The nose of a drone has a rain cover over its flight electronics. It comes in two halves that are joined for good at the centre plane; this is the right half.

Coordinates: x forward from the aircraft's centre, y to the right, z up from the hub plate it stands on.

- M4 threads in the plate: (150, 95) and (300, 132), reached only from above.
- The plate's nose ends at x = 316; cover that edge.
- On the plate's straight side, at y = 145, a girder and its screw heads stand out 7 mm, from x = 151 backward.
- A radar mast, 100 mm wide, stands on top at (306, 0, 161), with screws 27 mm from its axis in x and y. Its cable comes down the axis.
- Satellite antenna: M16 stud at (255, 187, 165).
- Stereo camera: M4 screw at (372, 40, 125), facing forward.
- Electronics reach y = 113 between x = 167 and 305. They give off about 20 W and include 2.4 GHz aerials.
- Sun and rain; 20 a year, with no money for moulds.

Aerials work under this cover, so it cannot be metal or carbon. At 20 a year without moulds, PA12 printed from powder is the answer. It also lets every mounting grow out of the shell at no extra work.

The wall is nominally 2.5 mm, in flat facets that stiffen it. The inside of the nose is drawn in corner by corner, which makes its faces 2.5 to 3 mm thick; shrunk toward the whole cover's centre, its flanks would be only 0.8 to 1.3 mm thick in places above and below the air slot. Two posts stand on the hub plate; each has a 4 mm foot for its screw and a 10 mm bore up through the roof for the driver. Rain would stand in these bores on the screws, so each is closed at the roof with a tapered silicone plug, 9 to 12 mm thick, that pulls out by hand. The roof slopes by some 40° there, and a plug with a flange would not seat.

The mast gets an 8 mm pad, the camera a 20 mm one, and the antenna a hollow boss that stands up from the sloping side. Each spreads its load into the thin shell. On the boss's outer side the shell falls to z = 60, so the boss reaches down to z = 59 and its bore to 57; a boss that ended at 69 would leave a gap 4 mm high and 19 mm long for rain.

At the centre plane a lip inside the wall makes the bonding face about 10 mm deep; the bare wall would offer only 2.5.

A slot beside the nose lets in cooling air. In forward flight rain would blow in on the electronics too, so a baffle 40 mm wide and 80 mm high stands 15 mm behind the slot's rear end. A web joins its outer edge to the front wall, and the air passes round the other three edges. The water it stops would stand on the nose's closed floor, so this has a 6 mm drain hole at (364, 10, -159). The skirt passes 2 mm clear of the hub plate's edge, and 12 mm clear of its straight side, to miss the girder's screw heads. Paint protects the nylon from sun.

CAD program (FreeCAD, mm):

```python
"""Right canopy. Here z = 0 lies 2425 below the hub plate's top face, and y points to the left, so this half lies at negative y."""

import FreeCAD as App
import Part
from FreeCAD import Vector
from math import atan2, sin, tan

TUBE = 40
INNER_Y = 125
HUB_GAP = 90
HUB_T = 5
HUB_Y = INNER_Y + TUBE / 2
FRONT_Z = 2375
FRONT_WALL_X = 95
FRONT_ROOT = (265, 290, 66)   # x, y and heading of the left arm
WALL_L = 110
KNUCKLE_R = 16
ROOT_T = 15
ROOT_HALF = 70
ROOT_GAP = 0.2
CANOPY_TOP = 2586
CANOPY_WALL = 2.5
MAST_X = 306
MAST_D = 100
ANTENNA_AT, CAMERA_BAR, CANOPY_SCREWS = (255, 187, 2590), (372, 2550), ((150, 95), (300, 132))
PX = Vector(1, 0, 0)
NX = Vector(-1, 0, 0)
PZ = Vector(0, 0, 1)
NZ = Vector(0, 0, -1)
SIDES = (-1, 1)


def bores(points, into, d, depth):
    """Holes."""
    return [(Vector(*p), into, d, depth) for p in points]


def drill(piece, *tables):
    """Cuts the holes into the piece being built."""
    return piece.cut([Part.makeCylinder(d / 2, depth, at, into) for table in tables for at, into, d, depth in table])


def corners(x, y):
    return [(i * x, j * y) for i in SIDES for j in SIDES]


def outline(points):
    """A face through points (x, y, corner radius)."""
    arcs = []
    for before, p, after in zip([points[-1], *points[:-1]], points, [*points[1:], points[0]]):
        corner, r = Vector(p[0], p[1], 0), p[2]
        back = (Vector(before[0], before[1], 0) - corner).normalize()
        ahead = (Vector(after[0], after[1], 0) - corner).normalize()
        half_angle = back.getAngle(ahead) / 2
        inward = (back + ahead).normalize()
        reach = r / tan(half_angle)
        arcs.append((corner + back * reach, corner + inward * (r / sin(half_angle) - r), corner + ahead * reach))
    edges = []
    for arc, following in zip(arcs, [*arcs[1:], arcs[0]]):
        edges.append(Part.Arc(*arc).toShape())
        edges.append(Part.LineSegment(arc[2], following[0]).toShape())
    return Part.Face(Part.Wire(edges))


def root_frame(root):
    """Midway between an arm's two pins, x along the arm."""
    return App.Placement(Vector(root[0], root[1], 0), App.Rotation(PZ, root[2]))


def near_root(root, x, y):
    p = root_frame(root).multVec(Vector(x, y, 0))
    return p.x, p.y


ROOT_X = -KNUCKLE_R - ROOT_GAP - ROOT_T / 2
EAR_TIP, EAR_PARK, EAR_BACK = 20, 41, ROOT_X - ROOT_T / 2 - 6


def hub_half(more=0):
    """The left half of a hub plate, nose to tail, with the ear that carries the arm."""
    wide, tip, park = ROOT_HALF + more, EAR_TIP + more, EAR_PARK + more
    ear = [(EAR_BACK, -wide, 12), (tip, -wide + 8, 22), (tip, -8, 20), (park, 14, 16), (park, 48, 16), (12, wide - 6, 16), (EAR_BACK, wide, 12)]
    ear = [(*near_root(FRONT_ROOT, x, y), r) for x, y, r in ear]
    back = FRONT_WALL_X - WALL_L / 2 - 3 - more
    return [(316 + more, 70, 20), (306 + more, 185, 20), *ear, (FRONT_WALL_X + WALL_L / 2 + 8 - more, HUB_Y + 6 * more, 5), (back, HUB_Y + 6 * more, 6)]


def hub_outline(more=0):
    half = hub_half(more)
    return outline([*half, *[(x, -y, r) for x, y, r in reversed(half)]])


DECK_FLOOR = FRONT_Z + HUB_GAP / 2 + HUB_T
CANOPY_CENTRE, CANOPY_HALF = (240, 0, 2430), (150, 235, CANOPY_TOP - 2430)
CANOPY_BODY = [(182, 55, CANOPY_TOP), (255, 88, CANOPY_TOP), (325, 72, CANOPY_TOP), (358, 42, CANOPY_TOP),
               (108, 55, 2522), (150, 130, 2540), (262, 200, 2510), (318, 165, 2512), (362, 72, 2505),
               (62, 68, 2430), (128, 198, 2435), (255, 250, 2420), (324, 205, 2434), (364, 125, 2442),
               (128, 198, 2355), (257, 232, 2312), (312, 205, 2315), (335, 150, 2310), (352, 70, 2275), (75, 60, 2355)]
CANOPY_BEAK = [(352, 45, 2560), (377, 78, 2492), (402, 53, 2412), (372, 66, 2266), (335, 66, 2266), (345, 105, 2420), (300, 60, 2500)]
BEAK_IN = [(0.36, 0.31, 1.94), (0.72, 0.74, 1.05), (1.04, 0.42, 0.05), (0.82, 0.78, -1), (-0.87, 0.78, -1), (0.32, 1.08, 0.18),
           (-1.06, 0.75, 0.31)]                        # each corner's way inward per mm of wall, which gives every outer face its full wall


def convex_hull(points):
    """The smallest convex solid around the points."""
    faces = {}
    for i, a in enumerate(points):
        for j in range(i):
            for k in range(j):
                normal = (points[j] - a).cross(points[k] - a)
                if normal.Length < 1e-6:
                    continue
                normal.normalize()
                heights = [normal.dot(p - a) for p in points]
                if min(heights) < -1e-6 and max(heights) > 1e-6:
                    continue
                flat = tuple(n for n, h in enumerate(heights) if abs(h) < 1e-6)
                if flat in faces:
                    continue
                rim = [points[n] for n in flat]
                middle = Vector(0, 0, 0)
                for p in rim:
                    middle = middle + p * (1 / len(rim))
                u = rim[0] - middle
                v = normal.cross(u)
                rim.sort(key=lambda p: atan2((p - middle).dot(v), (p - middle).dot(u)))
                faces[flat] = Part.Face(Part.makePolygon([*rim, rim[0]]))
    return Part.Solid(Part.Shell(list(faces.values())))


def facets(points, inset, centre=CANOPY_CENTRE, half=CANOPY_HALF):
    drawn_in = lambda p: Vector(*[c + (v - c) * (1 - inset / h) for v, c, h in zip(p, centre, half)])
    return convex_hull([drawn_in((x, j * y, z)) for x, y, z in points for j in SIDES])


def canopy_skin(inset):
    body = facets(CANOPY_BODY, inset)
    beak = facets([[v - inset * k for v, k in zip(p, way)] for p, way in zip(CANOPY_BEAK, BEAK_IN)], 0)
    return body.fuse(beak).removeSplitter()


MAST_SCREW, MAST_PAD, CAMERA_SCREW_Y, CAMERA_PAD = 27, 8, 40, 20
MAST_SCREWS = bores([(MAST_X + x, y, CANOPY_TOP - MAST_PAD) for x, y in corners(MAST_SCREW, MAST_SCREW)], PZ, 4.5, MAST_PAD)
CAMERA_BAR_SCREWS = bores([(CAMERA_BAR[0] - CAMERA_PAD, j * CAMERA_SCREW_Y, CAMERA_BAR[1]) for j in SIDES], PX, 4.5, CAMERA_PAD)
CANOPY_FEET = bores([(x, j * y, DECK_FLOOR + 4) for x, y in CANOPY_SCREWS for j in SIDES], NZ, 4.5, 4)   # the driver's bores above them are plugged at the roof
CANOPY_DRAIN = bores([(364, 10, 2266)], PZ, 6, 5)      # in the nose's floor


def make_left_canopy():   # in two bonded halves
    skin, room, deep = canopy_skin(0), canopy_skin(CANOPY_WALL), canopy_skin(10)
    within = canopy_skin(1)
    clear = hub_outline(2).translated(Vector(0, 0, DECK_FLOOR + 1)).extrude(Vector(0, 0, -200))

    posts = [Part.makeCylinder(7.5, CANOPY_TOP - DECK_FLOOR, Vector(x, y, DECK_FLOOR)) for x, y in CANOPY_SCREWS]
    # pad under the mast
    pad = Part.makeBox(MAST_D + 10, 2 * MAST_D, MAST_PAD, Vector(MAST_X - (MAST_D + 10) / 2, -MAST_D, CANOPY_TOP - MAST_PAD))
    # baffle behind the air inlet, on a web to the front wall
    baffle = [(345.5, 56), (348, 56), (348, 93.5), (366, 93.5), (366, 96), (345.5, 96), (345.5, 56)]
    baffle = Part.Face(Part.makePolygon([Vector(x, y, 2412) for x, y in baffle])).extrude(Vector(0, 0, 80))
    posts = pad.fuse([*posts, baffle]).common(within)

    cx, cy, cz = CANOPY_CENTRE
    seam = within.cut(deep).common(Part.makeBox(600, 6, 600, Vector(cx - 300, cy - 3, cz - 300)))

    canopy = skin.cut(room).fuse(seam).removeSplitter().cut(clear)
    antenna = Part.makeCylinder(24, 106, Vector(*ANTENNA_AT), NZ)   # down into the shell on its outer side
    camera = Part.makeBox(CAMERA_PAD, 2 * CAMERA_SCREW_Y + 24, 36,
                          Vector(CAMERA_BAR[0] - CAMERA_PAD, -CAMERA_SCREW_Y - 12, CAMERA_BAR[1] - 18))
    canopy = canopy.fuse([posts, antenna, camera]).removeSplitter()

    # air inlet beside the beak
    tilt = App.Rotation(Vector(1, 0, 0), -18) * App.Rotation(Vector(0, 1, 0), -15)
    inlet = Part.makeBox(40, 7, 56, Vector(-20, -3.5, -28))
    canopy = canopy.cut(inlet.transformed(App.Placement(Vector(378, 76, 2452), tilt).toMatrix()))

    canopy = drill(canopy, MAST_SCREWS, CAMERA_BAR_SCREWS, CANOPY_FEET, bores([h[0] for h in CANOPY_FEET], PZ, 10, 170), bores([ANTENNA_AT], NZ, 16.5, 4),
                   bores([(*ANTENNA_AT[:2], ANTENNA_AT[2] - 4)], NZ, 42, 104), bores([(MAST_X, 0, CANOPY_TOP)], NZ, 20, 12),
                   bores([(CAMERA_BAR[0], 18, CAMERA_BAR[1])], NX, 10, CAMERA_PAD), CANOPY_DRAIN)
    left = Part.makeBox(600, 300, 600, Vector(cx - 300, 0, cz - 300))
    return canopy.common(left).removeSplitter()


def make_right_canopy():
    return make_left_canopy().mirror(Vector(0, 0, 0), Vector(0, 1, 0))


result = make_right_canopy()
Part.show(result)
```
